A crane's remote head hangs from a rectangular aluminium tube that must turn as one with a cross shaft. The tube is too thin to hold the shaft by itself; this part goes inside it.

- Tube: 60 × 30 mm inside, 5 mm wall, ending 25 mm behind the shaft's axis. Its side holes clear the shaft.
- Shaft: 19.97 mm diameter, through the tube's wide direction at mid height.
- Two M8 screws, 15 mm either side of the tube's centreline, pass down through tube and shaft and thread into the shaft.
- Torque between tube and shaft: 128 N m. Weight: 390 N.
- The shaft must be removable.
- Yearly need: 40.

The torque passes through the screws where they cross the shaft's surface: 128 N m / 20 mm = 6.4 kN, or 3.2 kN on each. The part has to hold the screws there, locate the shaft, and stop the tube's walls from bending in as the screws are tightened. A solid block does all three.

It is milled from 6061-T6 to 59 × 29.6 mm, so it slides into the tube with only 0.4 mm to close up in height. The shaft's hole is reamed to 20 mm, a close sliding fit over the full 59 mm. Above and below it 4.8 mm of metal remains, and each screw bears there at 3,200 / (8 × 4.8) = 83 MPa, before the tube's own wall helps. The length is 50 mm, 25 either side of the shaft, so the block ends flush with the tube. The screw holes are 8.1 mm to keep play small.

The model, in FreeCAD:

```python
"""Pivot block."""

import FreeCAD as App
import Part
from FreeCAD import Vector

PIN_D = 20  # the shaft's hole
TUBE_W, TUBE_H, TUBE_WALL = 70, 40, 5
NOSE_ARM_REAR = 25
NOSE_PIN_X = 15
PLUG_PLAY = (1, 0.4)
Y, Z = Vector(0, 1, 0), Vector(0, 0, 1)
SIDES = (-1, 1)


def holes(body, d, spots, way, depth):
    return body.cut([Part.makeCylinder(d / 2, depth, Vector(*spot), way) for spot in spots])


INSERT_W, INSERT_H = TUBE_W - 2 * TUBE_WALL - PLUG_PLAY[0], TUBE_H - 2 * TUBE_WALL - PLUG_PLAY[1]

body = Part.makeBox(2 * NOSE_ARM_REAR, INSERT_W, INSERT_H, Vector(-NOSE_ARM_REAR, -INSERT_W / 2, -INSERT_H / 2))
body = holes(body, PIN_D, [(0, -INSERT_W / 2, 0)], Y, INSERT_W)
body = holes(body, 8.1, [(0, side * NOSE_PIN_X, -INSERT_H / 2) for side in SIDES], Z, INSERT_H)

result = body
Part.show(result)
```
